The crossbeams of a crawler chassis are raised, and each stands on two sloping box legs; this part closes the top of a leg and carries its share of about 40 kN m of bending where the leg meets the beam. In the upright plane across the chassis, from its middle and the floor, the leg's upper line starts at a splice plate at 464.5 mm, 685 high, runs level to 635, falls at 55 degrees to 850 at 378 high, and runs level again to the side frame's mounting plate at 922. Two side plates, 12.7 thick and cut to the same line, stand 140 mm apart over their outer faces, an 8 mm stiffener joins the leg's upper and lower sides at each of the two corners, and nothing may stand proud of the top, where customers weld their machines; 240 are needed a year.

I make the whole upper side from one strip of 9.53 mm S355 with two 55 degree bends. Three flat pieces would put a butt weld at each corner, where the force changes direction. Laser and brake suit this number.

The strip is 114.6 mm wide and fits between the side plates. Together with them and a like strap below, the section has about 216,000 mm³, so 40 kN m gives about 185 MPa, against 355 at yield.

Both bends have a 22 mm inside radius, more than twice the thickness, so the plate does not crack on the brake. At each bend the strip's force turns, which would bow it between the side plates; the stiffener welded under the bend holds it.

The two long edges of the outer face are bevelled 7.5 mm at 45 degrees, leaving a 2 mm root. The weld to each side plate fills that groove flush: it joins nearly the full thickness and leaves the top plain.

CAD program (CadQuery, mm):

```python
"""Upper strap; x runs out from the middle of the chassis, y is the height above the floor, and z runs across the strip."""

import math
import cadquery as cq

GAUGE = 2150
T10 = 9.53
T13 = 12.7
STRAP_R = 22
FRAME_W = 280
BEAM = 140
BEAM_TOP, FOOT_TOP, LEG_ANGLE = 685, 378, 55
TUBE_L, KNEE_X = 910, 635
SEAM_ROOT = 2
STRAP_BEVEL = T10 - SEAM_ROOT  # at 45 degrees along both edges of a strap; the weld to the cheek fills it flush
DOUBLER_X = GAUGE / 2 - FRAME_W / 2 - T13


def tan(angle):
    return math.tan(math.radians(angle))


def leg_line(depth):
    """Start, knee, ankle and end of the line that runs so deep under the top of a leg."""
    shift, ankle = depth * tan(LEG_ANGLE / 2), KNEE_X + (BEAM_TOP - FOOT_TOP) / tan(LEG_ANGLE)
    return [(TUBE_L / 2 + T10, BEAM_TOP - depth), (KNEE_X - shift, BEAM_TOP - depth), (ankle - shift, FOOT_TOP - depth), (DOUBLER_X, FOOT_TOP - depth)]


STRAP_W = BEAM - 2 * T13


def corner(point):
    """Selects the edge across the strap at a corner of its profile."""
    return cq.selectors.NearestToPointSelector((*point, STRAP_W / 2))


upper, lower = leg_line(0), leg_line(T10)

result = (
    cq.Workplane("XY")
    .polyline(upper + lower[::-1])
    .close()
    .extrude(STRAP_W)
    # outside and inside of the two bends
    .edges(corner(upper[1]) + corner(lower[2]))
    .fillet(STRAP_R + T10)
    .edges(corner(lower[1]) + corner(upper[2]))
    .fillet(STRAP_R)
    # the bevels run on along the tangent edges of the outer face
    .edges(">Y and |X")
    .chamfer(STRAP_BEVEL)
)
```
